- Passes 16 W from a laser module to the finned wall behind it, in a drone's scanner head.
- Datum: the middle of the module's rear face, which is 48 mm square.
- The wall stands 1.2 mm off that face, on four round bosses. They are centred at x = ±20, z = -20 and 16, and are up to 5.6 mm across.
- Both faces are metal, one of them as cast.
- It must stay in place while the wall is lowered onto it, and come off cleanly for service.
- 5,000 a year; up to 40 °C outside.

A cast face is never quite flat, so the gap wants something soft that conducts. I take thermal silicone sheet, 1.5 mm thick, which the bosses let the screws squeeze by a fifth, to 1.2 mm. Its own tack holds it during assembly, and it peels off again.

The bosses leave 34.4 mm between their columns. A plain rectangle that passes between them needs no holes; a pad caught under one would spoil the gap. Nothing locates it, and a squeeze by a fifth spreads it by a quarter in area. At 34 mm wide it would have 0.2 mm a side and reach the bosses before they seat, so I make it 26 mm wide; even if all the spread goes sideways, that grows only to 32.5 mm, which leaves almost 1 mm a side for laying it by hand. Its height is 44 mm, 2 mm short of the module's edge at each end. The corners are rounded by 2 mm.

That gives about 1,140 mm². With a sheet of 3 W/(m K) the drop is 16 × 0.0012 / (3 × 0.00114) = 5.6 K. A steel-rule die cuts it from the sheet with almost no tool cost.

CAD program (build123d, mm):

```python
"""Lidar pad, drawn flat from the middle of the module's rear face: y is the brief's -z, and z points to the finned wall."""

import math
from build123d import *

Z = Vector(0, 0, 1)
PAD_THICK = 1.5


def slope(angle):
    return math.tan(math.radians(angle))


def rim(corners, z=0):
    """The lines and arcs through corners (x, y, radius)."""
    points, turns = [Vector(x, y, z) for x, y, _ in corners], []
    for before, at, after, (*_, radius) in zip(points[-1:] + points[:-1], points, points[1:] + points[:1], corners):
        a, b = (before - at).normalized(), (after - at).normalized()
        half = math.acos(a.dot(b)) / 2
        turns.append((at + a * (radius / math.tan(half)), at + (a + b).normalized() * (radius / math.sin(half) - radius), at + b * (radius / math.tan(half))))
    edges = []
    for turn, following, (*_, radius) in zip(turns, turns[1:] + turns[:1], corners):
        edges += ([Edge.make_three_point_arc(*turn)] if radius else []) + [Edge.make_line(turn[2], following[0])]
    return edges


def oblong(x0, x1, y0, y1, radius):
    return [(x1, y0, radius), (x1, y1, radius), (x0, y1, radius), (x0, y0, radius)]


def centred(wide, high, radius):
    return oblong(-wide / 2, wide / 2, -high / 2, high / 2, radius)


def inset(corners, by):
    """An anticlockwise outline, moved inward."""
    moved = []
    for before, (x, y, radius), after in zip(corners[-1:] + corners[:-1], corners, corners[1:] + corners[:1]):
        a, b = (Z.cross(Vector(q[0] - p[0], q[1] - p[1]).normalized()) for p, q in ((before, (x, y)), ((x, y), after)))
        shift = (a + b) * (by / (1 + a.dot(b)))
        moved.append((x + shift.X, y + shift.Y, radius and max(radius - math.copysign(1, a.cross(b).Z) * by, min(radius / 2, 0.8))))
    return moved


def flank(lower, upper):
    """The face between two edges: flat or conical wherever it can be."""
    a, b, c, d = lower @ 0, lower @ 1, upper @ 1, upper @ 0
    if lower.geom_type == GeomType.LINE:
        if (b - a).normalized().cross((c - d).normalized()).length < 1e-8:
            return Face(Wire.make_polygon([a, b, c, d]))
    elif (upper.arc_center - lower.arc_center).cross(Z).length < 1e-7:
        return Face.revolve(Edge.make_line(a, d), math.degrees(lower.length / lower.radius), Axis(lower.arc_center, (lower % 0).cross(lower % 1)))
    return Face.make_surface_from_curves(lower, upper)


def crease(body, z):
    """The edges of a body that lie at one height."""
    return [edge for edge in body.edges() if all(abs((edge @ t).Z - z) < 1e-5 for t in (0, 1))]


def tiers(levels, place=Pos()):
    """A ruled loft through outlines at rising heights: (z, corners), or (z, corners, radius) where the crease is blended."""
    rims = [rim(corners, z) for z, corners, *_ in levels]
    flanks = [flank(*pair) for lower, upper in zip(rims, rims[1:]) for pair in zip(lower, upper)]
    body = Solid(Shell([Face(Wire(rims[0])), *flanks, Face(Wire(rims[-1]))]))
    for z, _, *blend in levels:
        if any(blend):
            body = body.fillet(*blend, crease(body, z))
    return place * body


def pad(place, wide, high, radius, length, draft=0, mode=Mode.ADD):
    """An oblong pad, rib or window along the z of a place, or of each of several, narrowing by the draft."""
    corners = centred(wide, high, radius)
    solid = tiers([(0, corners), (length, inset(corners, length * slope(draft)))])
    add([at * solid for at in (place if isinstance(place, list) else [place])], mode=mode)


LIDAR_PAD = (26, 44, 2)  # stays clear of the bosses when the squeeze spreads it
size = LIDAR_PAD
thick = PAD_THICK

with BuildPart() as blank:
    pad(Pos(), *size, thick)

result = blank.part
```
